Close the upper end of a forklift's lift cylinder and guide its chromed 35 mm rod; 200 are needed a year. The barrel is 60 mm outside and 45 mm in bore, with an M50 x 1.5 thread 20 mm deep at its mouth, a run-out 50 mm wide down to 26 mm, and a 6 mm taper below that. The piston must stop 44 mm below the mouth, with up to 27 kN. Oil pressure acts only under the piston, but dust must stay out and oil mist in. The space above the piston breathes through a 3 mm hole in the barrel's wall, 48 mm below the mouth, which the gland must leave open. A 35 x 45 x 7 mm wiper and a 41 x 2.5 mm O-ring are available. Passing chain parts leave a radius of 33 mm.

Since no pressure reaches this end, the gland is a guide and a stop, not a high-pressure seal. Cast iron runs well on a chromed rod, so the rod slides in the gland itself without a separate bush. Guide, pilot and thread are turned in one chucking from continuous-cast bar, which keeps them in line.

- The rod bore is 35.1 mm and guides over about 50 mm.
- The body reaches 44 mm into the barrel, and its end face is the piston's stop.
- The thread bears on 14 mm. Over half of that cylinder's surface, 1,100 mm², 27 kN gives 25 MPa in shear.
- The O-ring groove has a 41 mm floor, which squeezes the 2.5 mm ring to 2 mm in the bore. It lies below the barrel's taper.
- The breather's edge is 46.5 mm below the mouth, so the gland leaves it open by 2.5 mm. Wiper and O-ring can't keep dust out and mist in there: each stroke moves air through the bare hole. The barrel needs a sintered bronze filter in it, pressed flush into a 6 mm counterbore from outside.
- The head is 60 mm across like the barrel and 14 mm high. It holds the wiper in a 7 mm deep seat.
- Two 5 mm holes in its side take a pin spanner, because a hexagon would stand out toward the chain.

The part in OpenSCAD (millimetres):

```openscad
// Cylinder gland.

$fn = 96;

STROKE = 1040;
BORE = 45;
BARREL_D = 60;
ROD_D = 35;
BASE_PILOT = 7;
RELIEF = [4, 1.2];
BARREL_L = 619;
GLAND_THREAD = 50;
PISTON_L = 48;
GLAND_L = BARREL_L - BASE_PILOT - PISTON_L - STROKE / 2;
GLAND_HEAD = 14;
GLAND_MALE = 18;
GLAND_SEAL_Z = [-40, -36.6];
GLAND_SEAL_R = 20.5;
WIPER_D = 45;
WIPER_H = 7;
GLAND_PIN = [5, 4];
// Points [radius, z] or [radius, z, chamfer]
CYLINDER_GLAND = [
    [ROD_D / 2 + 0.05, -GLAND_L, 1],
    [BORE / 2 - 0.1, -GLAND_L, 1],
    [BORE / 2 - 0.1, GLAND_SEAL_Z[0]],
    [GLAND_SEAL_R, GLAND_SEAL_Z[0]],
    [GLAND_SEAL_R, GLAND_SEAL_Z[1]],
    [BORE / 2 - 0.1, GLAND_SEAL_Z[1]],
    [BORE / 2 - 0.1, -GLAND_MALE],
    [GLAND_THREAD / 2, -GLAND_MALE, 1],
    [GLAND_THREAD / 2, -RELIEF[0]],
    [GLAND_THREAD / 2 - RELIEF[1], -RELIEF[0]],
    [GLAND_THREAD / 2 - RELIEF[1], 0],
    [BARREL_D / 2, 0],
    [BARREL_D / 2, GLAND_HEAD, 1],
    [WIPER_D / 2, GLAND_HEAD, 0.5],
    [WIPER_D / 2, GLAND_HEAD - WIPER_H],
    [ROD_D / 2 + 0.05, GLAND_HEAD - WIPER_H]
];
SIDES = [-1, 1];
eps = 0.1;

// A lathe profile with its chamfers drawn out as points.
function chamfered(profile) =
    let (n = len(profile))
    [
        for (k = [0 : n - 1])
            let (point = profile[k], corner = [point[0], point[1]])
            each len(point) == 2
                ? [corner]
                : [
                    for (other = [profile[(k + n - 1) % n], profile[(k + 1) % n]])
                        let (way = [other[0], other[1]] - corner)
                        corner + way * point[2] / norm(way)
                ]
    ];

module turned(profile) {
    rotate_extrude()
        polygon(chamfered(profile));
}

// A blind hole along +z that ends in the drill's point.
module drilled(diameter, depth) {
    turned([
        [0, -eps],
        [diameter / 2, -eps],
        [diameter / 2, depth],
        [0, depth + 0.3 * diameter]
    ]);
}

difference() {
    turned(CYLINDER_GLAND);
    for (s = SIDES)  // for a pin spanner
        translate([s * BARREL_D / 2, 0, GLAND_HEAD / 2 - 1])
            rotate([0, -s * 90, 0])
                drilled(GLAND_PIN[0], GLAND_PIN[1]);
}
```
